We need the lid for a spray drone's nose bay, 1,500 a year. Datum, in mm: x aft from the rotors' centre, y across, z up from the ground.

The shell's rim, seen from the side, is level at z = 309 from x = −66 to −143, then passes (−227, 333), (−297, 339) and (−352, 359). In plan the shell's corners at z = 253.5 are (−66, ±112), (−108, ±112), (−144, ±132), (−198, ±108) and (−268, ±40). Its sides flare by 1°, the bow cheeks by 9°, the front by 18° (43° above z = 322). M3 threads end at (−225, ±89, 335) and (−288, ±23, 341).

Electronics reach z = 342. The tank's front slopes from (−98, 313) to (−159, 402); it lifts straight up. Its flanks widen from y = ±92 at z = 315 to ±104 at z = 326. A foam strip 6 high lies on the deck, z = 310, at x = −104; squeeze it by 1 to 2. Screw heads on the deck reach z = 313 at (−70, ±104) and (−92, ±104), and 314 at (−141, ±118). Expect rotor wash, showers and spray mist.

The lid has to keep water off electronics, follow a stepped rim and stay clear of a tank that lifts past it. I mould it in PC-ABS with a 2 mm wall. Flat facets give the thin roof stiffness, and all of them lean inwards going up, so the lid leaves the mould in one straight pull.

A brim, 7 mm high, follows the rim, within about 0.6 mm of the shell's outline. An edge that only butted on the rim would let driven rain and mist in, so it ends 0.5 mm above the rim, and a closed-cell foam strip, 2 mm wide and 1 mm thick, is stuck under it and squeezed to half. The screws' wells, which bear on the shell, limit the squeeze. At the bow 1.4 mm of the 2 mm wall lies over the rim, and the rest overhangs it and sheds water; with the front face 0.9 mm further forward, just 0.5 mm would lie over it. The rear wall slopes with the tank and stays about 3 mm ahead of it, measured level; the brim's edge at its foot comes within about 1 mm. Beside the tank only two low tails run on, to x = −66, and close the rim there.

At the rear edge the brim's underside lies at z = 314.5, which squeezes the rear half of the foam strip by 1.5 mm. The same level clears the deck's highest screw heads by 0.5 mm. The four screws sit in deep wells that reach down to the shell's threads. Each well has a 3 mm floor under the screw's head, so short screws do, and the clamping force goes straight into the shell and not through the roof.

CAD program (FreeCAD, mm):

```python
"""Front cover."""

import math
import FreeCAD as App
import Part
from FreeCAD import Vector

ROTOR_X, ROTOR_Y = 330, 485
ARM_Z, ARM_ANGLE, ARM_LENGTH = 283, 23.5, 398  # the angle is from y, the length from shell to rotor
SHELL_Z = 253.5
SHELL_X = 66
SHELL_Y = 112
SEAM_Z = 309
WAIST_X, SOCKET_FACE = 108, (-30, 29)
NOSE_PLAN, NOSE_LEAN, BEAK_Z, BEAK_LEAN = [(268, 40)], (9, 18), 322, 43
NOSE_SEAM = [(-143, SEAM_Z), (-227, 333), (-297, 339), (-352, 359)]
COVER_WALL = 2
NOSE_BRIM = 7.5
RIM_GAP = 0.5  # under the brim's edge, for a foam strip 2 wide and 1 thick
NOSE_SCREWS = [(-225, 89), (-288, 23)]
NOSE_BOSS_Z = (335, 341)
NOTCH_X = -102
M3_CLEAR = 3.4
UP = Vector(0, 0, 1)


def tan(degrees):
    return math.tan(math.radians(degrees))


def both_sides(points):
    """Each (x, y, ...) and its twin across the centre line."""
    return [(x, side * y, *rest) for x, y, *rest in points for side in (-1, 1)]


POD = App.Placement(Vector(ROTOR_X, ROTOR_Y, ARM_Z), App.Rotation(UP, 90 - ARM_ANGLE))
ROOT = POD * App.Placement(Vector(-ARM_LENGTH, 0, 0), App.Rotation())


def polygon(points):
    return Part.Face(Part.makePolygon([*points, points[0]]))


def faceted(facets, inside, inset=0.0):
    """A convex body, symmetric in y if inside lies at y = 0: each facet passes through three corners and is moved in by inset."""
    inside = Vector(*inside)
    body = Part.makeBox(900, 900, 900, inside - Vector(450, 450, 450))
    beyond = Part.makeBox(2000, 2000, 1000, Vector(-1000, -1000, 0))
    for corners in facets:
        for side in (1, -1) if inside.y == 0 else (1,):
            a, b, c = (Vector(x, side * y, z) for x, y, z in corners)
            normal = (b - a).cross(c - a)
            normal.normalize()
            normal = normal * math.copysign(1, normal.dot(a - inside))
            if side == 1 or abs(normal.y) > 1e-9:
                facet = App.Placement(a - normal * inset, App.Rotation(UP, normal))
                body = body.cut(beyond.transformed(facet.toMatrix()))
    return body


def moved_out(plan, shifts):
    """The corners of a polygon whose sides are moved outwards, each by its own amount."""
    sides = list(zip(plan, [*plan[1:], plan[0]]))
    hand = math.copysign(1, sum(a[0] * b[1] - b[0] * a[1] for a, b in sides))
    lines = []
    for (a, b), shift in zip(sides, shifts):
        nx, ny = hand * (b[1] - a[1]) / math.dist(a, b), hand * (a[0] - b[0]) / math.dist(a, b)
        lines.append((nx, ny, nx * a[0] + ny * a[1] + shift))
    return [((c * q - r * b) / (a * q - p * b), (a * r - p * c) / (a * q - p * b)) for (a, b, c), (p, q, r) in zip([lines[-1], *lines], lines)]


def drafted(plan, heights, draft):
    """A polygon drawn between two heights, its sides leaning in from the first one."""
    a, b = ([Vector(x, y, z) for x, y in moved_out(plan, [-abs(z - heights[0]) * tan(draft)] * len(plan))] for z in heights)
    loops = [a, b] + [[a[k - 1], a[k], b[k], b[k - 1]] for k in range(len(a))]
    return Part.makeSolid(Part.makeShell([polygon(loop) for loop in loops]))


def mirrored_plan(half):
    return [*half, *((x, -y) for x, y in reversed(half))]


def rectangle(x, y):
    return [(x[0], y[0]), (x[1], y[0]), (x[1], y[1]), (x[0], y[1])]


def body_plan(start=SHELL_X):
    """Half the outline of the nose at the belly, from the tank bay outwards."""
    socket = [ROOT.multVec(Vector(0, -t, 0)) for t in SOCKET_FACE]
    return [(-x, y) for x, y in [(start, SHELL_Y), (WAIST_X, SHELL_Y), *((p.x, p.y) for p in socket), *NOSE_PLAN]]


def shell_ring(z, start=SHELL_X):
    """The shell's outline at a height: its sides have a degree of draft, and the nose flares."""
    leans = [1, 1, 1, *NOSE_LEAN]
    shifts = [(z - SHELL_Z) * tan(lean) for lean in leans]
    if z > BEAK_Z:
        shifts[-1] += (z - BEAK_Z) * (tan(BEAK_LEAN) - tan(leans[-1]))
    return moved_out(mirrored_plan(body_plan(start)), [*shifts, *shifts[-2::-1], (z - SEAM_Z) * tan(0.6)])


def under_seam(rise=0.0):
    """All that lies below the seam between shell and cover."""
    seam = [(400, SEAM_Z), *NOSE_SEAM, (-400, NOSE_SEAM[-1][1])]
    profile = [(x, z + rise) for x, z in seam] + [(-400, 150), (400, 150)]
    return polygon([Vector(x, -250, z) for x, z in profile]).extrude(Vector(0, 500, 0))


NOSE_SPOTS = list(zip(both_sides(NOSE_SCREWS), sorted(2 * NOSE_BOSS_Z)))
NOSE_ROOF = [[(-317, 0, 353), (-162, 0, 402), (-157, 52, 396)],  # ridge
             [(-297, 29, 349), (-157, 52, 396), (-227, 93, 341)],  # shoulder
             [(-227, 93, 341), (-146, 80, 380), (-103, 107, 316)],  # cheek
             [(-103, 0, 316), (-103, 50, 316), (-162, 0, 402)]]  # against the tank


def cover_body(inset=0.0, past=0.0):
    """The cover as one solid: a faceted roof on a brim. With inset, the room under it; past: how far it runs below the seam."""
    heights = [SEAM_Z, SEAM_Z, SEAM_Z, 333, 345]  # the rim's at each corner, but 1 more at the bow, so that the brim overhangs it a little
    rim = mirrored_plan([shell_ring(z, SHELL_X - 10 * bool(inset))[k] for k, z in enumerate(heights)])
    plan = moved_out(rim, [0.4 - inset] * len(rim))
    brim = under_seam(NOSE_BRIM - inset)
    roof = brim.fuse(faceted(NOSE_ROOF, (-200, 0, 345), inset)).removeSplitter()
    return roof.common(drafted(plan, (SEAM_Z - 8, 410), 1)).cut(under_seam(-past)).removeSplitter()


def nose_notch():
    """Where the tank's shoulder comes down between the front cover's tails."""
    return drafted(rectangle((NOTCH_X, -50), (-103, 103)), (330, SEAM_Z - 5), 2)


cover = cover_body(past=-RIM_GAP)
cover = cover.cut(cover_body(COVER_WALL, 3))
cover = cover.cut(nose_notch()).removeSplitter()
boss_room = cover_body(COVER_WALL / 2)
for (x, y), seat in NOSE_SPOTS:
    boss = Part.makeCone(4.4, 4.8, 20, Vector(x, y, seat)).common(boss_room)
    cover = cover.fuse(boss).removeSplitter()
    cover = cover.cut(Part.makeCone(6.2 / 2, 7 / 2, 25, Vector(x, y, seat + 3)))
    cover = cover.cut(Part.makeCylinder(M3_CLEAR / 2, 3, Vector(x, y, seat)))

result = cover.removeSplitter()
Part.show(result)
```
